This is the frame of a small servo, 100,000 a year, used at -20 to 60 °C and passing a 41 x 20.5 mm cut-out. Measured from the output axis at the base, x toward the cable, covers meet it at z = 5.2 and 26.6, clamped by 2 mm screws at x = -27.6 and 7.6, y = ±7.5. From below, against z = 20.5, come a 16 x 17 mm motor at x = -19.85 (4.6 mm front boss, 1.5 mm key hole 5.5 mm outboard, 3.5 mm pinion up to z = 23.9) and an 11 x 11 x 7 mm potentiometer at x = 0 (4 mm nose, 1.2 mm pip at x = 4.3). Above, it holds 1.5 mm gear pins at x = -11, from z = 20.6, and x = -20.2, from z = 25. Their gears rest at z = 22.2 and 29; the first is 15.4 mm across, and the second reaches down round its seat to z = 23.7, with a hollow 7.4 mm wide. A 6 mm bushing, in the 17.1 mm output wheel, turns about x = 0 from z = 25.7, loaded with 99 N. A 5.8 x 3.2 mm cable grommet sits at z = 5.2.

Everything locates from one level, so I put a 1.2 mm deck there and mould it with the 1.3 mm walls, in glass-filled nylon for stiffness. The second pin stands almost over the motor pinion. A hood bridges that pinion, open toward the first gear, and a boss on it seats the pin 4 mm deep. A flat on the boss lets the 15.4 mm gear drop straight past.

The bushing runs on a hollow post of 5.94 mm, tied to the side walls and screw posts by four ribs, and the potentiometer's nose centres inside it. Two fences and two hooks hold the potentiometer. The barbs are square, so a push on its shaft can't spread them, and windows through the deck let a straight-pull mould form them.

A partition and three ribs steady the motor can with 0.05 mm of play, and a peg lets it in one way round. Both pin seats are 1.485 mm, a light press. Lips at the top and a rebate below align the covers.

CAD program (CadQuery, mm):

```python
"""Middle case."""

import math
import cadquery as cq

CASE_L, CASE_W, CASE_R = 40, 19.8, 0.5      # at the upper seam; for the standard 41 x 20.5 servo cut-out
CASE_X = -10                                # middle of the case
WALL = 1.3
DRAFT = 0.6
SHUT_DRAFT = 3.5                            # where steel shuts on steel
Z_SEAM = 5.2
Z_TAB = 26.6
FLARE = (Z_TAB - Z_SEAM) * math.tan(math.radians(DRAFT))
EDGE_R, BLEND = 0.25, 0.3
LIP_H, LIP_INSET, LIP_PLAY, LIP_END, LIP_LEAD = 0.6, 0.68, 0.05, 5.2, 8       # stepped lips at both seams, with a lead-in angle
LIP_BREAK = 5                               # gaps in the upper lips round the output wheel
SCREW_INSET = 2.4
POST_D = 4.2
CLEAR_D = 2.25
Z_PIN_MEET = 16
SCREWS = [(CASE_X + i * (CASE_L / 2 - SCREW_INSET), j * (CASE_W / 2 - SCREW_INSET)) for i in (-1, 1) for j in (-1, 1)]
CENTRES_1, CENTRES_2, CENTRES_4 = 8.85, 9.2, 11
WHEEL_TIP_1 = 15.4
FACE_1 = 1.2
FACE_2 = 1.7
GEAR_GAP = 0.3
END_PLAY = 0.3
GATE_GAP = 0.5                              # room for the gates' marks under the first gear
CENTRE_X = -CENTRES_4
SECOND_X = CENTRE_X - CENTRES_2
MOTOR_X = CENTRE_X - CENTRES_1
Z_UNDER, DECK_T = 20.5, 1.2                 # motor and potentiometer lie against the deck's underside
Z_DECK = Z_UNDER + DECK_T
Z_GEAR_1 = Z_DECK + GATE_GAP
Z_GEAR_2 = Z_GEAR_1 + FACE_1 + GEAR_GAP
Z_GEAR_3 = Z_GEAR_2 + FACE_2 + GEAR_GAP     # underside of the output gear too
CENTRE_PIN_L = 15.8
SECOND_PIN_L = 11.4
Z_PIN_TOP = 36.4
PIN_SEAT_D = 1.485
PIN_BOSS_D = 3.4
LEAD_IN = 0.3
HOOD_D, HOOD_LIP, Z_HOOD_IN, Z_HOOD, Z_HOOD_BOSS = 6.6, 0.6, 24.2, 25.2, 29       # the boss seats the second pin 4 deep
DROP_PLAY = 0.15                            # between the hood's boss and the first gear on its way down
BUSH_BORE = 6
BUSH_D = 8
BUSH_L = 3
BUSH_PLAY = 0.06
JOURNAL_D = BUSH_BORE - BUSH_PLAY
Z_POST = Z_GEAR_3 + BUSH_L - END_PLAY
POST_RIB_ANGLES, POST_RIB_T, POST_RIB_H = (45, 128, -128, -45), 1.1, 3.2
ROOM_4_D = 17.7
MOTOR_D = 16
MOTOR_BOSS_L = 1.2
MOTOR_SEAT_D, GUSSET = 4.62, 0.6
PEG_R = 5.5
PEG_D = 1.4
PEG_L = 1
POCKET_DEPTH, POCKET_PLAY, POCKET_RIB_T = 8, 0.05, 0.9
POT_W = 11
POT_H = 7
POT_NOSE_D = 4
POT_PLAY = 0.05
PIP_X = 4.3
PIP_D = 1.2
HOOK_W, HOOK_T, BARB, BARB_L, BLADE_T = 3, 0.9, 0.4, 1.8, 1
FENCE_T, FENCE_H, FENCE_LEAD = 1.3, 2.5, 5  # the fences lean back, as a lead-in
BARB_PLAY = 0.1                             # the barbs are square, so that a push on the shaft cannot spread them
Z_LEAD = 5.2
NECK_W = 5.8
NECK_H = 3.2
WALL_X = CASE_X + CASE_L / 2 + FLARE


def taper(length, angle=DRAFT):
    return length * math.tan(math.radians(angle))


def cross(inset, size, radius):
    """The plan of the case about its middle, drawn in by inset, less a square in each corner, size in from both sides, with its inner corner rounded."""
    return (
        cq.Sketch()
        .rect(CASE_L - 2 * inset, CASE_W - 2 * inset)
        .rarray(CASE_L, CASE_W, 2, 2)
        .rect(2 * size, 2 * size, mode="s")
        .reset()
        .vertices("not (>X or <X or >Y or <Y)")
        .fillet(radius)
        .reset()
    )


def room(inset):
    """The plan inside the walls, which leaves a screw post in each corner."""
    plan = cross(inset, SCREW_INSET + POST_D / 2, POST_D / 2)
    return plan.vertices(">X or <X or >Y or <Y").fillet(2 * BLEND).reset()


def lips(gap):
    """Strips along the inner half of the walls, which stop short of the corner posts; gap breaks them on three sides of the output."""
    return (
        cq.Sketch()
        .rect(CASE_L - 2 * LIP_INSET, CASE_W - 2 * LIP_INSET)
        .rect(CASE_L - 2 * WALL, CASE_W - 2 * WALL, mode="s")
        .rarray(CASE_L, CASE_W, 2, 2)
        .rect(2 * LIP_END, 2 * LIP_END, mode="s")
        .reset()
        .push([(-CASE_X, 0)])
        .rect(gap, CASE_W, mode="s")
        .rect(CASE_W, gap, mode="s")
        .reset()
    )


def rebate(inset):
    """The room that the other piece's lips need."""
    return cross(inset + LIP_INSET - LIP_PLAY, SCREW_INSET + POST_D / 2 + EDGE_R, CASE_R)


def block(length, width, x=0.0, y=0.0):
    """A rectangular plan with its middle at x, y."""
    return cq.Sketch().push([(x, y)]).rect(length, width).reset()


def turned(points, x=0.0, y=0.0):
    """A solid of revolution from (radius, z) points, about the upright through x, y."""
    return cq.Workplane("XZ").polyline(points).close().revolve(360, (0, 0, 0), (0, 1, 0)).translate((x, y, 0))


def drafted(plan, start, end, angle=DRAFT, blend=0.0, x=0.0):
    """The plan extruded from z = start to z = end; its sides lean in on the way by the draft angle, and blend rounds the far edges."""
    prism = cq.Workplane("XY", origin=(x, 0, start)).placeSketch(plan).extrude(end - start, taper=angle)
    if blend:
        prism = prism.edges(">Z" if end > start else "<Z").fillet(blend)
    return prism


def boss(d, start, end, angle=DRAFT, x=0.0, y=0.0):
    """A round boss or hole, d across at z = start, which narrows toward z = end."""
    return turned([(0, start), (d / 2, start), (d / 2 - taper(abs(end - start), angle), end), (0, end)], x, y)


def flat_boss(d, start, end, x, flat, angle=DRAFT):
    """A round boss with a drafted flat, which is at x = flat where z = start."""
    return boss(d, start, end, angle, x).intersect(drafted(block(2 * d, 2 * d, flat - d), start, end, angle))


def post_ribs(length, thickness, start, end):
    """Ribs that run out from the output axis."""
    rib = drafted(block(length, thickness, length / 2), start, end)
    ribs = cq.Workplane("XY")
    for angle in POST_RIB_ANGLES:
        ribs = ribs.add(rib.rotate((0, 0, 0), (0, 0, 1), angle))
    return ribs.combine()


def pin_hole(d, mouth, floor, x):
    """A blind hole for a gear pin, with its lead-in."""
    r, lead = d / 2, mouth + (LEAD_IN if floor > mouth else -LEAD_IN)
    return turned([(0, mouth), (r + 0.6 * LEAD_IN, mouth), (r, lead), (r, floor), (0, floor)], x)


def hook_window(side):
    """The opening through the deck above a hook's barb; its floor is the barb's catching face."""
    floor = Z_UNDER - POT_H - BARB_PLAY
    grow = 2 * taper(Z_DECK - floor, SHUT_DRAFT)
    slot = block(HOOK_W + BARB + grow, BLADE_T + grow, 0, side * (POT_W / 2 - BLADE_T / 2))
    return drafted(slot, Z_DECK, floor, SHUT_DRAFT)


def pinion_well():
    """The motor's seat in the deck and the room under the hood."""
    r, seat = MOTOR_SEAT_D / 2, Z_UNDER + MOTOR_BOSS_L
    return turned([(0, Z_UNDER), (r + LEAD_IN, Z_UNDER), (r, Z_UNDER + LEAD_IN), (r, seat), (r - taper(Z_HOOD_IN - seat, SHUT_DRAFT), Z_HOOD_IN), (0, Z_HOOD_IN)], MOTOR_X)


can, pot, foot = MOTOR_D / 2 + POCKET_PLAY, POT_W / 2 + POT_PLAY, Z_UNDER - POT_H
rib_l = CASE_W / 2 - can - WALL / 2
rib_r = can + rib_l / 2
pocket = (
    cq.Sketch()
    .push([(MOTOR_X + can + (POCKET_RIB_T + 0.2) / 2, 0)])
    .rect(POCKET_RIB_T + 0.2, CASE_W - WALL)
    .reset()
    .push([(MOTOR_X, rib_r), (MOTOR_X, -rib_r)])
    .rect(POCKET_RIB_T, rib_l)
    .reset()
    .push([(MOTOR_X - rib_r, 0)])
    .rect(rib_l, POCKET_RIB_T)
    .reset()
)
fences = cq.Sketch().push([(pot + FENCE_T / 2, 0), (-pot - FENCE_T / 2, 0)]).rect(FENCE_T, POT_W / 2).reset()

outline = cq.Sketch().rect(CASE_L + 2 * FLARE, CASE_W + 2 * FLARE).vertices().fillet(CASE_R + FLARE).reset()
case = drafted(outline, Z_SEAM, Z_TAB, x=CASE_X)

# motor room below the deck, gear tray above it, lips, rebate and screw holes
case = (
    case.cut(drafted(room(WALL - FLARE), Z_SEAM, Z_UNDER, blend=BLEND, x=CASE_X))
    .cut(drafted(room(WALL), Z_TAB, Z_DECK, blend=BLEND, x=CASE_X))
    .cut(boss(ROOM_4_D, Z_TAB, Z_GEAR_3 - END_PLAY))
    .union(drafted(lips(LIP_BREAK), Z_TAB, Z_TAB + LIP_H, LIP_LEAD, x=CASE_X))
    .cut(drafted(rebate(-FLARE), Z_SEAM, Z_SEAM + LIP_H + END_PLAY / 2, x=CASE_X))
)
for screw_x, screw_y in SCREWS:
    for z in (Z_SEAM, Z_TAB):
        case = case.cut(boss(CLEAR_D - 0.1, Z_PIN_MEET, z, -DRAFT, screw_x, screw_y))

# upper half of the strain relief's notch
case = case.cut(drafted(block(4 * WALL, NECK_W + 0.1, WALL_X), Z_SEAM, Z_LEAD + NECK_H / 2, 1))

# motor pocket: a partition and three ribs round the can, and a peg that lets it in one way round only
case = case.union(drafted(pocket, Z_UNDER, Z_UNDER - POCKET_DEPTH))
case = case.union(boss(PEG_D, Z_UNDER, Z_UNDER - PEG_L, 10, MOTOR_X - PEG_R))

# hood over the motor pinion, open toward the first gear; it carries the second pin, on a boss whose flat lets that gear drop straight in
case = (
    case.union(flat_boss(HOOD_D, Z_DECK, Z_HOOD, MOTOR_X, MOTOR_X + HOOD_LIP, 2))
    .union(flat_boss(PIN_BOSS_D, Z_HOOD_IN, Z_HOOD_BOSS, SECOND_X, CENTRE_X - WHEEL_TIP_1 / 2 - DROP_PLAY))
    .cut(pinion_well())
    .cut(pin_hole(PIN_SEAT_D, Z_HOOD_BOSS, Z_PIN_TOP - SECOND_PIN_L, SECOND_X))
)

# seat of the centre pin; the first gear runs on its top, and a gusset over the can's rounded edge backs its floor
gusset = boss(PIN_BOSS_D, Z_UNDER, Z_UNDER - GUSSET, 2, CENTRE_X).cut(boss(2 * (can + 0.1), Z_UNDER - GUSSET, Z_UNDER, 45, MOTOR_X))
case = (
    case.union(boss(PIN_BOSS_D, Z_DECK, Z_GEAR_1, 2, CENTRE_X))
    .union(gusset)
    .cut(pin_hole(PIN_SEAT_D, Z_GEAR_1, Z_PIN_TOP - CENTRE_PIN_L, CENTRE_X))
)

# hollow post that the lower bushing runs on, with four ribs to the walls; the potentiometer's nose centres in it
r, top, bore = JOURNAL_D / 2, Z_POST, POT_NOSE_D / 2 + POT_PLAY / 2
rib_room = drafted(cross(WALL - BLEND, SCREW_INSET + POST_D / 2 - BLEND, POST_D / 2 - BLEND), Z_UNDER, Z_TAB, x=CASE_X)
case = (
    case.union(turned([(0, Z_DECK), (r + taper(Z_GEAR_3 - Z_DECK), Z_DECK), (r, Z_GEAR_3), (r, top - LEAD_IN), (r - LEAD_IN / 2, top), (0, top)]))
    .union(post_ribs(CASE_W, POST_RIB_T, Z_DECK - BLEND, Z_DECK + POST_RIB_H).intersect(rib_room))
    .union(post_ribs(BUSH_D / 2 - LEAD_IN, POST_RIB_T - 0.2, Z_DECK + POST_RIB_H, Z_GEAR_3))
    .cut(turned([(0, Z_UNDER), (bore + LEAD_IN, Z_UNDER), (bore, Z_UNDER + LEAD_IN), (bore - taper(top - Z_UNDER), top), (0, top)]))
)

# two fences, a hole for its pip and two snap hooks for the potentiometer
case = case.union(drafted(fences, Z_UNDER, Z_UNDER - FENCE_H, FENCE_LEAD))
case = case.cut(boss(PIP_D + 2 * POT_PLAY, Z_UNDER, Z_DECK, x=PIP_X))
for side in (-1, 1):
    hook = (
        cq.Workplane("YZ")
        .polyline([(side * y, z) for y, z in ((pot, Z_UNDER), (pot + HOOK_T + taper(POT_H, SHUT_DRAFT + DRAFT), Z_UNDER), (pot + HOOK_T, foot - BARB_L),
                                              (pot + BARB, foot - BARB_L), (pot - BARB, foot - BARB_L / 3), (pot - BARB, foot), (pot, foot + BARB))])
        .close()
        .extrude(HOOK_W, both=True)
        .intersect(drafted(block(HOOK_W, CASE_W), Z_UNDER, foot - BARB_L))
    )
    case = case.union(hook).cut(hook_window(side))

result = case
```
